When a robot vacuum's bumper is pushed back 3 mm, this lever must turn and block the beam of an optical switch, and its spring must push the bumper out again. From the pivot, a fixed post 4.4 to 4.5 mm thick with 6.2 mm between its shoulder and a washer, the bumper's inner face at rest passes 28.9 mm outboard and 9.3 mm forward; the switch's 3.4 mm slot lies 24 mm behind, with its beam 2.4 mm inboard, and spans 5 to 12.5 mm below the post's mid-height. A compression spring of 3.8 mm bore bears on a wall 17 mm behind the pivot and 14 mm outboard, giving 2.3 to 2.9 N; the robot has one such set on each side, mirrored, and one shape should serve both, 200,000 a year.

One shape has to serve both sides, so the lever is symmetrical about its middle plane and is simply turned over. That is why it carries two flags, one up and one down, though only the lower one works. Each ends 9 mm from the middle plane, 4 mm inside the slot.

It is moulded in acetal, which slides on the post and the bumper without grease. The 6 mm hub leaves 0.2 mm of end play, and its 4.7 mm bore turns freely. A round tip, 5 mm across, rolls and slides on the bumper.

The flag is 3.2 mm wide, so its edge rests 0.8 mm from the beam. It blocks the beam after about 1 mm of bumper travel, well before the end. A 3.2 mm peg holds the spring at half the tip's reach, so the bumper feels only 1.3 to 1.5 N from each lever. An arm 3.6 mm square is ample for that.

The model, in CadQuery:

```python
"""Bumper lever."""

import math
import cadquery as cq

WALL = 2
DRAFT = 0.6
LEAN = math.tan(math.radians(DRAFT))
R = 160
Z_FLOOR = 13
BUMP = 3  # travel; at rest it stands so far ahead of the body
LEVER, LEVER_Z, LEVER_PIN = (30, 140), 36, 4.4
LEVER_REACH, LEVER_TAIL, LEVER_TIP_D, LEVER_SPRING_X, LEVER_T = 28, 24, 5, 14, 3.6


def lean(z, foot=Z_FLOOR):
    return (z - foot) * LEAN


def skin(z, under=0):
    """Radius of the side wall at a height, or so far under its surface."""
    return R - lean(z) - under


def slot(a, b, w):
    dx, dy = b[0] - a[0], b[1] - a[1]
    return (
        cq.Workplane("XY")
        .center((a[0] + b[0]) / 2, (a[1] + b[1]) / 2)
        .slot2D(math.hypot(dx, dy) + w, w, math.degrees(math.atan2(dy, dx)))
        .extrude(LEVER_T / 2, both=True)
    )


LEVER_TIP_Y = BUMP + math.sqrt(skin(LEVER_Z + LEVER_T / 2, WALL + LEVER_TIP_D / 2) ** 2 - (LEVER[0] + LEVER_REACH) ** 2) - LEVER[1]

tip = LEVER_REACH, LEVER_TIP_Y
tail_length = LEVER_TAIL + 0.7

lever = (
    cq.Workplane("XY").circle(8 / 2).extrude(LEVER_T / 2, both=True)
    .union(slot((0, 0), (LEVER_REACH - 8, 0), 3.6))
    .union(slot((LEVER_REACH - 8, 0), tip, 3.6))
    .union(cq.Workplane("XY").center(*tip).circle(LEVER_TIP_D / 2).extrude(LEVER_T / 2, both=True))
    .union(cq.Workplane("XY").center(0, -tail_length / 2).rect(3.2, tail_length).extrude(LEVER_T / 2, both=True))
    .union(cq.Workplane("XY").circle(7.6 / 2).extrude(3, both=True))
)

flag = (
    cq.Workplane("XY", origin=(0, -LEVER_TAIL, LEVER_T / 2))
    .rect(3.2, 1.4)
    .extrude(9 - LEVER_T / 2, taper=DRAFT)
)
lever = lever.union(flag).union(flag.mirror("XY"))

# spring peg
lever = lever.union(cq.Workplane("XZ").center(LEVER_SPRING_X, 0).circle(3.2 / 2).extrude(5.5))

lever = lever.cut(cq.Workplane("XY").circle((LEVER_PIN + 0.3) / 2).extrude(3, both=True))

result = lever
```
